A toy mining truck needs its roof: a block with a long visor that shades the cab and rises with the tipping bed. The child tips the bed by lifting the visor.

In mm, with x from the middle, y rearward from the front axle and z from the floor: it sits on a shelf at z 25.5, half-width 8.0 from y -1.0 to 3.9, growing to 12.5 at y 8.4 and running back to y 10.6. Two pegs rise from the shelf at x ±5, y 3.1. They are 3.14 along y, 2.8 across and 3.0 long, and hold about 15 N each. Behind y 9.1 the bed's rim lies at z 24.0. The cab's top is at z 24.1, from y -5.5 to 3.1.

Loads are 50 N down above the pegs and 7 N up at the visor's front edge. Keep the roof below z 35 and within x ±20. It comes off and on by hand. We need 300,000 a year, in green, from a tool without slides.

The pegs limit the visor's length. Its front edge is at y -12.1, and a 7 N lift there levers about the canopy's rear edge at y 10.4. The pegs see 7 x 22.5 / 7.3 = 22 N, against about 30 N of grip. A longer visor would eat up that margin.

The piece is ABS, injection moulded in a tool whose two halves part at a crease round the sides, at z 25.5. Faces draw both ways from there, so no slide is needed.

Inside, the block is cored to a 1.5 roof. Two bosses take the pegs in 3.0 sockets. Each is slit along x into two jaws, which open along y, where the pegs are oversize. A middle rib seats on the shelf and carries a press on the roof.

The rear skirt stops 0.1 above the bed's rim, so the shelf sets the height. Two sloping scoops in the visor leave three ribs, and its underside is cored to match.

The model, in FreeCAD:

```python
"""Canopy. The roof block with its visor, cored from below."""

from math import cos, radians, tan

import FreeCAD as App
import Part
from FreeCAD import Vector

WALL = 1.2
CORED_WALL = 1.3  # at the mouth of a pocket whose wall thins with the draft
RIB = 1.0
DRAFT = 1  # degrees, on show faces and deep cores
CORE_DRAFT = 2  # degrees, in pockets
RELIEF_DRAFT = 5  # degrees, round shallow panels and grooves
CORNER_R = 0.5  # upright inside corners
ROOT_R = 0.35  # where a wall or boss meets its floor
EDGE = 0.35  # the chamfer on the bodywork
RELIEF = 0.35  # depth of the nick in the roof
GAP = 0.1  # between faces that must not touch
REACH = 50  # far enough to pass through the whole truck
SOCKET_D, BOSS_D, BOSS_SLIT = 3.0, 5.0, 1.0
PEG_LENGTH = 3.0
PEG_DRAFT = 0.5
LEAD_IN = 0.3
BED_TOP = 24.0
SHELF_HALF = (8.0, 12.5)
CANOPY_PEGS = [(x, 3.1) for x in (-5, 5)]
CANOPY_HALF, CANOPY_Y, CANOPY_TOP = 17.0, (-2.6, 10.4), 30.45
CREASE_Z, SKIRT_TUCK = 25.5, 0.5
SKIRT_Z = (24.4, BED_TOP + GAP)  # front and rear
ROOF_REAR, ROOF_WALL = 8.8, 1.5
BROW = 0.55  # the chamfer round the canopy's front
VISOR_HALF = (15.0, 14.2)  # root and tip
VISOR_FRONT, VISOR_Z, VISOR_CORNER, VISOR_EDGE = -12.1, (24.6, 27.9), 0.5, 0.4
SCOOP_X, SCOOP_FLOOR_X, SCOOP_TIP_X, SCOOP_DEPTH = (3.1, 11.5), (4.15, 10.65), (3.6, 10.8), 1.45
RING_AT, RING_D, RING_DEPTH = (12.25, 0.6), 4.0, 0.45
RING_DISC_D, RING_DISC_DEPTH = 3.2, 0.2
ROOF_NICK_WIDTH, ROOF_NICK_FRONT = 1.4, 7.9  # in the middle of the roof's rear edge
UP = Vector(0, 0, 1)
DOWN = Vector(0, 0, -1)
SIDES = (-1, 1)


def lean(height, angle=DRAFT):
    """How far a face at that angle leans over a height."""
    return height * tan(radians(angle))


def across(half, middle=0):
    return middle - half, middle + half


def inside(span, wall):
    return span[0] + wall, span[1] - wall


def both_sides(points):
    """The points of one half, followed by their mirror images."""
    return points + [(-u, v) for u, v in reversed(points)]


def outline(points):
    """A closed wire through points."""
    return Part.makePolygon(points + points[:1])


def rectangle(x, y, z, radius=0):
    """A wire that spans x and y at height z."""
    (x0, x1), (y0, y1) = x, y
    if not radius:
        return outline([Vector(x0, y0, z), Vector(x1, y0, z), Vector(x1, y1, z), Vector(x0, y1, z)])
    r, sag = radius, radius * (1 - cos(radians(45)))
    # Start, middle and end of each corner's arc
    corners = [
        (Vector(x1 - r, y0, z), Vector(x1 - sag, y0 + sag, z), Vector(x1, y0 + r, z)),
        (Vector(x1, y1 - r, z), Vector(x1 - sag, y1 - sag, z), Vector(x1 - r, y1, z)),
        (Vector(x0 + r, y1, z), Vector(x0 + sag, y1 - sag, z), Vector(x0, y1 - r, z)),
        (Vector(x0, y0 + r, z), Vector(x0 + sag, y0 + sag, z), Vector(x0 + r, y0, z)),
    ]
    edges = []
    for before, corner in zip(corners[-1:] + corners, corners):
        edges.append(Part.LineSegment(before[2], corner[0]).toShape())
        edges.append(Part.Arc(*corner).toShape())
    return Part.Wire(edges)


def drafted(points, sections):
    """A solid on a convex, counter-clockwise plan, drawn in at each height: sections are (z, inset)."""
    corners = [Vector(x, y, 0) for x, y in points]
    wires = []
    for z, inset in sections:
        ring = []
        for before, point, after in zip(corners[-1:] + corners, corners, corners[1:] + corners[:1]):
            a = UP.cross((point - before).normalize())
            b = UP.cross((after - point).normalize())
            ring.append(point + (a + b) * (inset / (1 + a.dot(b))) + UP * z)
        wires.append(outline(ring))
    return Part.makeLoft(wires, True, True)


def block(x, y, z, draft=DRAFT, radius=0):
    """A drafted block that is x by y at z[0] and narrows toward z[1]."""
    shrink = lean(abs(z[1] - z[0]), draft)
    wide = rectangle(x, y, z[0], radius and radius + shrink)
    narrow = rectangle(inside(x, shrink), inside(y, shrink), z[1], radius)
    return Part.makeLoft([wide, narrow], True, True)


def round_floor(core, z):
    """Round the edges of a core's flat end at height z."""
    return core.makeFillet(ROOT_R, [e for e in core.Edges if abs(e.CenterOfMass.z - z) < 0.001])


def pocket(x, y, z, draft=CORE_DRAFT):
    """The room that a core leaves, from its mouth at z[0] to its rounded floor at z[1]."""
    return round_floor(block(x, y, z, draft, CORNER_R), z[1])


def boss(height):
    """A drafted boss along z, with a rounded root."""
    r, sag = BOSS_D / 2, ROOT_R * (1 - cos(radians(45)))
    foot, neck = Vector(r + ROOT_R, 0, 0), Vector(r, 0, ROOT_R)
    profile = Part.Wire([
        Part.LineSegment(Vector(0, 0, 0), foot).toShape(),
        Part.Arc(foot, Vector(r + sag, 0, sag), neck).toShape(),
        Part.LineSegment(neck, Vector(r - lean(height), 0, height)).toShape(),
        Part.LineSegment(Vector(r - lean(height), 0, height), Vector(0, 0, height)).toShape(),
        Part.LineSegment(Vector(0, 0, height), Vector(0, 0, 0)).toShape(),
    ])
    return Part.Face(profile).revolve(Vector(0, 0, 0), UP, 360)


def socket(depth):
    """The room for a peg, along z from its mouth: a lead-in, a straight seat, draft beyond it, and a slit through the boss along x."""
    r, beyond = SOCKET_D / 2, depth - PEG_LENGTH
    seat = Part.makeCylinder(r, PEG_LENGTH)
    end = Part.makeCone(r, r - lean(beyond, CORE_DRAFT), beyond, Vector(0, 0, PEG_LENGTH))
    lead_in = Part.makeCone(r + LEAD_IN, r - LEAD_IN, 2 * LEAD_IN)
    slit = block(across(BOSS_D / 2 + RIB), across(BOSS_SLIT / 2 + lean(depth, PEG_DRAFT)), (0, depth), PEG_DRAFT)
    return seat.multiFuse([end, lead_in, slit]).removeSplitter()


def visor():
    """The visor, with two sloping scoops between three ribs."""
    (root, tip), (z0, z1), wall = VISOR_HALF, VISOR_Z, CANOPY_Y[0]
    shape = both_sides([(tip - VISOR_CORNER, VISOR_FRONT), (tip, VISOR_FRONT + VISOR_CORNER), (root, wall + RIB)])
    bevel = VISOR_EDGE * cos(radians(DRAFT))  # height of the chamfer, which is measured along the drafted side
    part = drafted(shape, [
        (z0, lean(CREASE_Z - z0) + VISOR_EDGE),
        (z0 + bevel, lean(CREASE_Z - z0 - bevel)),
        (CREASE_Z, 0),
        (z1 - bevel, lean(z1 - bevel - CREASE_Z)),
        (z1, lean(z1 - CREASE_Z) + VISOR_EDGE),
    ])
    inward, outward = (top - low for top, low in zip(SCOOP_X, SCOOP_FLOOR_X))
    for way in SIDES:
        sections = []
        for y, (a, b), z in ((wall + GAP, SCOOP_FLOOR_X, z1 - SCOOP_DEPTH), (VISOR_FRONT + VISOR_CORNER, SCOOP_TIP_X, z1)):
            sections.append(outline([
                Vector(way * a, y, z),
                Vector(way * b, y, z),
                Vector(way * (b + outward), y, z + SCOOP_DEPTH),
                Vector(way * (a + inward), y, z + SCOOP_DEPTH),
            ]))
        part = part.cut(Part.makeLoft(sections, True, True))
    return part


(y0, y1), (z0, z1) = CANOPY_Y, VISOR_Z
ceiling, eave = CANOPY_TOP - ROOF_WALL, EDGE + GAP
shape = both_sides([(CANOPY_HALF - BROW, y0), (CANOPY_HALF, y0 + BROW), (CANOPY_HALF, y1)])
profile = [(y0, SKIRT_Z[0]), (y1, SKIRT_Z[1]), (y1, CREASE_Z), (ROOF_REAR, CANOPY_TOP - EDGE), (ROOF_REAR - EDGE, CANOPY_TOP),
           (y0 + BROW + GAP, CANOPY_TOP), (y0, CANOPY_TOP - BROW - GAP)]
section = both_sides([(CANOPY_HALF - SKIRT_TUCK, BED_TOP), (CANOPY_HALF, CREASE_Z), (CANOPY_HALF, CANOPY_TOP - eave), (CANOPY_HALF - eave, CANOPY_TOP)])

# The block draws both ways from the crease round its sides
canopy = drafted(shape, [(BED_TOP, lean(CREASE_Z - BED_TOP)), (CREASE_Z, 0), (CANOPY_TOP, lean(CANOPY_TOP - CREASE_Z))])
canopy = canopy.common(Part.Face(outline([Vector(-REACH, y, z) for y, z in profile])).extrude(Vector(2 * REACH, 0, 0)))
canopy = canopy.common(Part.Face(outline([Vector(x, -REACH, z) for x, z in section])).extrude(Vector(0, 2 * REACH, 0)))
canopy = canopy.fuse(visor()).removeSplitter()

# Sunk ring in the roof
canopy = canopy.cut(Part.makeCone(RING_D / 2, RING_D / 2 - lean(RING_DEPTH, RELIEF_DRAFT), RING_DEPTH,
                                  Vector(*RING_AT, CANOPY_TOP), DOWN))
disc_height = RING_DEPTH - RING_DISC_DEPTH
canopy = canopy.fuse(Part.makeCone(RING_DISC_D / 2, RING_DISC_D / 2 - lean(disc_height, RELIEF_DRAFT), disc_height,
                                   Vector(*RING_AT, CANOPY_TOP - RING_DEPTH), UP)).removeSplitter()

# Nick in the roof's rear edge
canopy = canopy.cut(block(across(ROOF_NICK_WIDTH / 2), (ROOF_NICK_FRONT, CANOPY_Y[1]), (CANOPY_TOP, CANOPY_TOP - RELIEF), RELIEF_DRAFT))

# Coring of the block, which follows its sloping back, and the notch for the bed's shelf
x = across(CANOPY_HALF - ROOF_WALL)
draw = lean(ceiling - BED_TOP, CORE_DRAFT)
room = Part.makeLoft([rectangle(x, (y0 + CORED_WALL, y1 - RIB), BED_TOP, CORNER_R),
                      rectangle(inside(x, draw), (y0 + CORED_WALL + draw, ROOF_REAR - RIB), ceiling, CORNER_R)], True, True)
room = round_floor(room, ceiling)
canopy = canopy.cut(room)
canopy = canopy.cut(block(across(SHELF_HALF[1] + 2 * GAP), (0, REACH), (BED_TOP, CREASE_Z), CORE_DRAFT))

# Coring of the visor, which follows the scoops and goes deeper under the middle rib
span = (VISOR_FRONT + CORED_WALL, y0 - GAP)
slope = [(VISOR_FRONT, z0), (y0, z0), (y0, z1 - SCOOP_DEPTH - CORED_WALL), (VISOR_FRONT, z1 - WALL)]
core = block(across(VISOR_HALF[1] - CORED_WALL), span, (z0, z1), CORE_DRAFT, CORNER_R)
core = core.common(Part.Face(outline([Vector(-REACH, y, z) for y, z in slope])).extrude(Vector(2 * REACH, 0, 0)))
core = core.fuse(pocket(across(SCOOP_X[0] - WALL), inside(span, GAP), (z0, z1 - CORED_WALL))).removeSplitter()
canopy = canopy.cut(core)

# A middle rib that seats on the bed's shelf, and bosses for its pegs, each slit into two jaws
canopy = canopy.fuse(block(across(RIB / 2), (y0 + WALL / 2, y1), (ceiling, CREASE_Z)).common(room)).removeSplitter()
for x, y in CANOPY_PEGS:
    hanging = boss(ceiling - CREASE_Z).rotated(Vector(0, 0, 0), Vector(1, 0, 0), 180)
    canopy = canopy.fuse(hanging.translated(Vector(x, y, ceiling))).removeSplitter()
    canopy = canopy.cut(socket(ceiling - CREASE_Z).translated(Vector(x, y, CREASE_Z)))

result = canopy.removeSplitter()
Part.show(result)
```
